- Guards the driver board at the rear of a robot joint, and comes off when the board is changed. Depths run rearward from the joint's mounting face; angles count from the supply socket.
- Board: 37.6 mm round, outer face at 37.0. The cover clamps it.
- Four M2 × 8 countersunk screws at radius 16 (30°, 150°, 210°, 330°) pass through the board into threads from 35.8 to 32.6.
- Sockets, plugged from the side: 8.0 wide × 2.0 high at 0°, 8.8 × 1.9 at 60°, 7.8 × 1.9 at 300°.
- Six lugs stand round the cover, inner faces on 38 mm, tops at 40. A flat bracket must rest on the lugs alone.
- Knocks, dust and splashes: the joint is rated IP54.
- 1,500 a year.

Only 3 mm lies between the board and the bracket, and the tallest socket takes 2.0 mm of it. The cover is 2.8 mm high: on a board of exactly 1.2 mm it ends at 39.8, clear of the bracket, and a 0.7 mm roof leaves 2.1 mm inside. Boards are sold to ±10%, and on one of 1.32 mm it ends at 39.92, still clear. With a 0.8 mm roof over the same room it would end at 40.02 there, and the bracket would bear on it. A roof this thin has to resist knocks, so it is 6061 aluminium: a turned disc, hollowed by milling and black anodised.

At 37.8 mm across, the cover drops between the lugs with 0.1 mm to spare all round. Its 0.9 mm rim and four 5 mm bosses stand on the board, so the same four screws hold cover and board. The bosses are as high as the cover, 2.8 mm, which gives the countersinks enough depth to sink the heads 0.1 mm.

The rim has a window for each socket, 0.2 mm wider on either side. There is no gasket, and left unsealed the cover would miss IP54: dust and splashes would get in through the 0.2 mm gaps beside each socket, the 0.1 mm gap over the supply socket, the open socket mouths and the joint under the rim. So a thin bead of neutral-cure silicone is laid along the board's edge just before the cover is screwed down, and each window is filled round its socket and plug once the cable is in. The mouth of an unused socket is taped over, and the tape sealed over. To change the board, the silicone is cut with a thin blade, and fresh is laid afterwards.

The model, in CadQuery:

```python
"""Driver cover. z is the depth from the joint's mounting face. The supply socket, the brief's 0°, points to -Y (BOARD_ANGLE), and angles run anticlockwise seen from the rear."""

import math
import cadquery as cq

COVER_SCREW = dict(head=3.8, clear=2.2, cone=4.4)  # ISO 14581
HEAD_SUNK = 0.1
SEAM = 0.15
RIM_BACK = 37
LUG_TOP = 40
BOARD_ANGLE = 270
BOARD_SCREW_R, BOARD_SCREW_ANGLES, BOSS_D, BOSS_FILLET = 16, (30, 150, 210, 330), 5, 2.2
COVER_D, COVER_BORE, COVER_T, COVER_EDGE, WINDOW_PLAY = 37.8, 36, 0.7, 0.5, 0.2  # the windows are filled with silicone once the cables are in
COVER_TOP = LUG_TOP - 0.2  # a flat bracket, or the bench, bears on the lugs alone, even when the board is 1.32 mm thick
POWER_SOCKET = dict(angle=0, body=(7, 8, 2))  # Molex Pico-Lock 205338-0002
BUS_SOCKET = dict(angle=300, body=(4.3, 7.8, 1.9))  # JST SM05B-SHLS-TF
SENSOR_SOCKET = dict(angle=60, body=(4.3, 8.8, 1.9))  # JST SM06B-SHLS-TF, for the optional output encoder
SOCKETS = (POWER_SOCKET, BUS_SOCKET, SENSOR_SOCKET)


def polar(r, angle):
    return r * math.cos(math.radians(angle)), r * math.sin(math.radians(angle))


def head_bore(screw):
    return math.ceil(screw["head"])


def head_rim(screw):
    """How deep the plain bore round a sunk head goes, before its cone begins."""
    return HEAD_SUNK + (screw["cone"] - head_bore(screw)) / 2


def countersunk(body, screw, z, points):
    """A clearance hole whose countersink lies so deep that the largest head stays under the face."""
    bore, rim = head_bore(screw), head_rim(screw)
    return (
        body.copyWorkplane(cq.Workplane("XY", origin=(0, 0, z)))
        .pushPoints(points)
        .circle(bore / 2)
        .cutBlind(-rim)
        .copyWorkplane(cq.Workplane("XY", origin=(0, 0, z - rim)))
        .pushPoints(points)
        .cskHole(screw["clear"], bore, 90)
    )


def bossed_pocket(d):
    """The room over the board: a round pocket that leaves a boss for each screw."""
    # each boss circle starts at its outermost point, beyond the pocket's wall, so only true corners are left to fillet
    bosses = [
        cq.Location((0, 0, 0), (0, 0, 1), BOARD_ANGLE + a) * cq.Location((BOARD_SCREW_R, 0, 0))
        for a in BOARD_SCREW_ANGLES
    ]
    return (
        cq.Sketch()
        .circle(d / 2)
        .push(bosses)
        .circle(BOSS_D / 2, mode="s")
        .reset()
        .vertices()
        .filter(lambda v: min(math.dist((v.X, v.Y), boss) for boss in BOARD_SCREWS) < BOSS_D)
        .fillet(BOSS_FILLET)
        .reset()
    )


def window_w(socket):
    return socket["body"][1] + 2 * WINDOW_PLAY


BOARD_SCREWS = [polar(BOARD_SCREW_R, BOARD_ANGLE + a) for a in BOARD_SCREW_ANGLES]

room = COVER_TOP - COVER_T - RIM_BACK
cover = (
    cq.Workplane("XY", origin=(0, 0, RIM_BACK))
    .circle(COVER_D / 2)
    .extrude(COVER_TOP - RIM_BACK)
    .faces("<Z")
    .edges()
    .chamfer(SEAM)
    .faces(">Z")
    .edges()
    .chamfer(COVER_EDGE)
)
cover = cover.cut(
    cq.Workplane("XY", origin=(0, 0, RIM_BACK)).placeSketch(bossed_pocket(COVER_BORE)).extrude(room)
)
for s in SOCKETS:
    window = (
        cq.Workplane("XY", origin=(0, 0, RIM_BACK))
        .center(COVER_D / 2, 0)
        .rect(COVER_D / 2, window_w(s))
        .extrude(room)
        .rotate((0, 0, 0), (0, 0, 1), BOARD_ANGLE + s["angle"])
    )
    cover = cover.cut(window)

result = countersunk(cover, COVER_SCREW, COVER_TOP, BOARD_SCREWS)
```
